Datum: centre of a round floor robot's deck, on the deck's upper face; nose toward -y, sizes in mm.
- Job: the visible front half of the robot's top, flush at z = 2.
- In the middle stands a turret ring, 90 across. A round-ended key plate, 50 by 22, lies at (0, -91). Each has a small moulding scar low on its edge, at (45, 0) and (0, -80).
- The rear half's cover meets this one along y = 0 out to x = ±90. The seam then slants to y = -12 at x = ±110 and runs on to the rim. Gap 0.5.
- Round the front runs a bumper lip of inner radius 159.3, which can move 4 straight back.
- The 2 thick deck has slots 3.2 by 4.8 at (±60, -30), (±40, -125) and (±115, -85). Their long axes point to (0, -80). Glue holds the panel down on the deck.
- Indoors, handled daily. 100,000 a year.

The panel has to look centred between a ring, a key plate and a moving lip, although a moulding this wide never shrinks quite as planned.

It is injection moulded in PC-ABS, which stands knocks, and 2 mm thick to come flush. The outer radius of 155 leaves 159.3 − 4 − 155 = 0.3 mm when the bumper is pushed home. The inner radius of 45.2 and the 50.4 by 22.4 opening leave 0.2 mm all round.

Six 3 mm pegs, 2 mm long, drop into the deck's slots. Across each slot a peg has 0.1 mm a side, and along it 0.9 mm. As every slot points to the panel's middle, shrinkage moves the pegs along their slots and the panel stays centred. The pegs only place it; the glue holds it.

Each peg has a 1.6 mm hole up its middle, 2 mm deep, which leaves it a wall of 0.7 mm. A solid peg would put 3 mm of plastic under a 2 mm wall, where about half the wall, 1 mm, is the limit, and would leave a sink mark on the visible face.

Two shallow reliefs under the edges, 1.1 mm high, clear the neighbours' scars. The seam's corners are rounded at 8 mm. The mould's gate can sit on the seam edge, out of sight, if its scar is trimmed to 0.2 mm or less: the seam is only 0.5 mm wide, where the neighbours' scars have 0.9 mm.

The part in CadQuery (millimetres):

```python
"""Front panel. Heights count from the floor: the deck's upper face, z = 0 in the brief, is at z = 73 here."""

import cadquery as cq

DRAFT = 0.6  # degrees, on moulded walls
WALL = 2
GATE_ROOM = 0.7  # more room where a gate's scar faces another piece


def paired(*points):
    """The points and their mirror images across the centre line."""
    return [(side * x, y) for x, y in points for side in (1, -1)]


DECK = 75
SHELL_TOP = DECK - WALL
CEILING = SHELL_TOP - WALL
PANEL_R = 155
SEAM_STEP, SEAM_INNER, SEAM_OUTER, SEAM_GAP = -12, 90, 110, 0.5
KEY_Y = -91
ISLAND_W = 50
ISLAND_H = 22
DISH_R = 45
PANEL_PEGS = paired((60, -30), (40, -125), (115, -85))
PANEL_PEG = 3
PEG_CORE = 1.6  # hollow pegs leave no sink marks on the visible face


def gate_relief(width, height, centre):
    """Under the panel's edges, for the gates of the turret cap and the key island."""
    return (
        cq.Workplane("XY", origin=(*centre, SHELL_TOP))
        .rect(width, height)
        .extrude(1.1, taper=DRAFT)
    )


seam = [(x, y - SEAM_GAP / 2) for x, y in ((SEAM_INNER, 0), (SEAM_OUTER, SEAM_STEP), (200, SEAM_STEP))]
outline = (
    cq.Workplane("XY")
    .polyline([*seam, (200, -200), (-200, -200), *((-x, y) for x, y in seam[::-1])])
    .close()
    .extrude(100)
    .edges("|Z")
    .fillet(8)
)

panel = (
    cq.Workplane("XZ")
    .polyline([
        (DISH_R + 0.2, SHELL_TOP),
        (PANEL_R, SHELL_TOP),
        (PANEL_R, DECK - 0.8),
        (PANEL_R - 0.8, DECK),
        (DISH_R + 0.2, DECK),
    ])
    .close()
    .revolve(360, (0, 0, 0), (0, 1, 0))
    .intersect(outline)
)

# the pegs narrow downwards, their cores upwards
pegs = (
    cq.Workplane("XY")
    .pushPoints(PANEL_PEGS)
    .circle(PANEL_PEG / 2)
    .extrude(SHELL_TOP - CEILING, taper=DRAFT)
    .mirror("XY")
    .translate((0, 0, SHELL_TOP))
)
cores = (
    cq.Workplane("XY", origin=(0, 0, CEILING))
    .pushPoints(PANEL_PEGS)
    .circle(PEG_CORE / 2)
    .extrude(SHELL_TOP - CEILING, taper=DRAFT)
)

island = (
    cq.Workplane("XY", origin=(0, KEY_Y, SHELL_TOP))
    .slot2D(ISLAND_W + 0.4, ISLAND_H + 0.4)
    .extrude(WALL)
)

result = (
    panel.union(pegs)
    .cut(cores)
    .cut(gate_relief(2 * GATE_ROOM + 0.4, 7, (DISH_R, 0)))
    .cut(gate_relief(6, 2 * GATE_ROOM + 0.4, (0, KEY_Y + ISLAND_H / 2)))
    .cut(island)
)
```
